Left end panel of a hall shoe cabinet, carrying two tilting racks. Positions are (rearward, up) in mm from the inner face's front corner at floor level.

- Fills 0 to 177 rearward, 2 to 978 up.
- Racks turn at (25, 220) and (25, 669) in 18 mm bushes, 12 mm deep; 770 N each.
- On each rack a 20 mm rubber sleeve, 117 mm from the axis, reaches 7 mm into the panel. It starts 58° below horizontal, behind the axis, and must stop when level; 490 N.
- 8 mm dowels, 10 mm deep: (89, 66), (121, 66), (24, 22.5), (24, 54.5), (49, 494), (49, 948).
- 6 mm bolt threads, 11 mm deep: (57, 66), (153, 66), (49, 510), (49, 964).
- Top, 9 mm outward: dowels at 24.5 and 120.5, 20 mm deep; 34 mm cam bolts at 80.5 and 152.5.
- Wall bracket screws, 3.5 mm: (140, 883), (160, 883).
- Back screws, 3 mm: 138.5, 398.5, 658.5, 918.5 up.
- 20,000 a year.

Nearly everything meets this panel on its inner face, so it suits one CNC routing set-up, with the top and rear edges bored afterwards. I use 18 mm MDF, primed and lacquered, because the routed grooves expose the core.

The sleeve's path becomes a curved groove, 22 mm wide for 1 mm of clearance on each side and 9 mm deep, half the board. Its upper end is placed so that the sleeve touches it exactly when level. The stop thus needs no extra piece: 490 N over 20 x 7 mm is 3.5 MPa. At the lower end the groove runs 1.5° further, so the sleeve never stops the rack as it shuts.

The bush seats are 13 mm deep and leave 5 mm of board. The top's bolts lock into 15 mm cams, 34 mm below the upper edge; their seats are 13.5 mm deep and leave 4.5 mm. A 15 mm board would leave only 1.5 mm there. The front edges are rounded to 1.5 mm.

The part in CadQuery (millimetres):

```python
"""Side left."""

from math import atan2, cos, degrees, hypot, radians, sin
import cadquery as cq

height, depth = 1000, 180
board = 18
top_t = 22
edge_r = 1.5                             # rounds the panel's front edges
plinth_back = 15                         # from the front
plinth_top = 75                          # level with the bottom
rail_h, finger_room = 40, 25             # the rails' height, and their distance behind the flaps
rail_drop = 2                            # the lower rail ducks under the upper flap's swing
back_t = 3
pad_t = 2
flap_low = 80
gap = 3
flap_t = 15
cam_d, cam_depth, cam_in = 15, 13.5, 34
bolt_bore, bolt_pilot, bolt_grip = 8, 5, 11
dowel_d, dowel_l, dowel_grip = 8, 30, 10
top_cams, bottom_cams, rail_cams = (-8, 64), (-48, 48), (-6,)
top_dowels, dowel_pair, rail_dowels = (-64, 32), (-16, 16), (10,)
pilot_d = 2.5
pilot_depth = 12
small_pilot = 2
back_pitch = 260
back_pilot = 18
pivot_y, pivot_up, swing = 25, 140, 58
stop_r, stop_angle, overtravel = 117, -58, 1.5
bush_d = 18
bush_l = 12
sleeve_d = 20
track_w = 22
track_depth = 9
angle_holes = (20, 40)
wall_down = 95
side_d, under_top = depth - back_t, height - top_t
flap_h = (under_top - flap_low) / 2 - gap
pivot_z = [flap_low + pivot_up + i * (flap_h + gap) for i in range(2)]
bottom_w, plinth_h = side_d - plinth_back - board, plinth_top - pad_t
back_low = plinth_top - board
wall_z = under_top - wall_down

# Centres of the joining boards' ends, as (y, z) on the side's inner face
bottom_y, bottom_z = side_d - bottom_w / 2, plinth_top - board / 2
plinth_y, plinth_z = plinth_back + board / 2, pad_t + plinth_h / 2
rail_y = flap_t + finger_room + board / 2
rail_z = [z - rail_h / 2 for z in (flap_low + flap_h - rail_drop, under_top)]

side_bolts = [(bottom_y + a, bottom_z) for a in bottom_cams]
side_bolts += [(rail_y, z - a) for z in rail_z for a in rail_cams]
side_dowels = [(bottom_y + a, bottom_z) for a in dowel_pair]
side_dowels += [(plinth_y, plinth_z + a) for a in dowel_pair]
side_dowels += [(rail_y, z - a) for z in rail_z for a in rail_dowels]

pivots = [(pivot_y, z) for z in pivot_z]
angle_screws = [(depth - y, wall_z) for y in angle_holes]
back_heights = [(height + back_low) / 2 + (i - 1.5) * back_pitch for i in range(4)]


def stop_tracks():
    """The grooves in a side's inner face; the sleeves meet their upper ends when the flaps are open."""
    open_end = stop_angle + swing - degrees((track_w - sleeve_d) / 2 / stop_r)
    start = stop_angle - overtravel
    middle = (start + open_end) / 2
    half = track_w / 2
    tip_r, tip_angle = hypot(stop_r, half), degrees(atan2(half, stop_r))

    tracks = cq.Workplane("YZ")
    for z in pivot_z:
        def polar(r, angle):
            return pivot_y + r * cos(radians(angle)), z + r * sin(radians(angle))

        tracks = (
            tracks.moveTo(*polar(stop_r + half, start))
            .threePointArc(polar(stop_r + half, middle), polar(stop_r + half, open_end))
            .threePointArc(polar(tip_r, open_end + tip_angle), polar(stop_r - half, open_end))
            .threePointArc(polar(stop_r - half, middle), polar(stop_r - half, start))
            .threePointArc(polar(tip_r, start - tip_angle), polar(stop_r + half, start))
            .close()
        )
    return tracks.extrude(-track_depth)


side = (
    cq.Workplane("YZ", origin=(0, 0, pad_t))
    .rect(side_d, under_top - pad_t, centered=False)
    .extrude(-board)
    .edges("|Z and <Y")
    .fillet(edge_r)
    .cut(stop_tracks())
)

# Holes for the fittings
inner_face = cq.Workplane("YZ")
top_edge = cq.Workplane("XY", origin=(-board / 2, side_d / 2, under_top))
back_edge = cq.Workplane("ZX", origin=(-board / 2, side_d, 0))

side = side.copyWorkplane(inner_face).pushPoints(side_bolts).hole(bolt_pilot, bolt_grip + 1)
side = side.copyWorkplane(inner_face).pushPoints(side_dowels).hole(dowel_d, dowel_grip + 1)
side = side.copyWorkplane(inner_face).pushPoints(pivots).hole(bush_d, bush_l + 1)
side = side.copyWorkplane(inner_face).pushPoints(angle_screws).hole(pilot_d, pilot_depth + 2)

cam_seats = [(side_d / 2 + y, under_top - cam_in) for y in top_cams]
side = side.copyWorkplane(inner_face).pushPoints(cam_seats).hole(cam_d, cam_depth)
side = side.copyWorkplane(top_edge).pushPoints([(0, y) for y in top_cams]).hole(bolt_bore, cam_in)
side = (
    side.copyWorkplane(top_edge)
    .pushPoints([(0, y) for y in top_dowels])
    .hole(dowel_d, dowel_l - dowel_grip + 1)
)
side = side.copyWorkplane(back_edge).pushPoints([(z, 0) for z in back_heights]).hole(small_pilot, back_pilot)

result = side
```
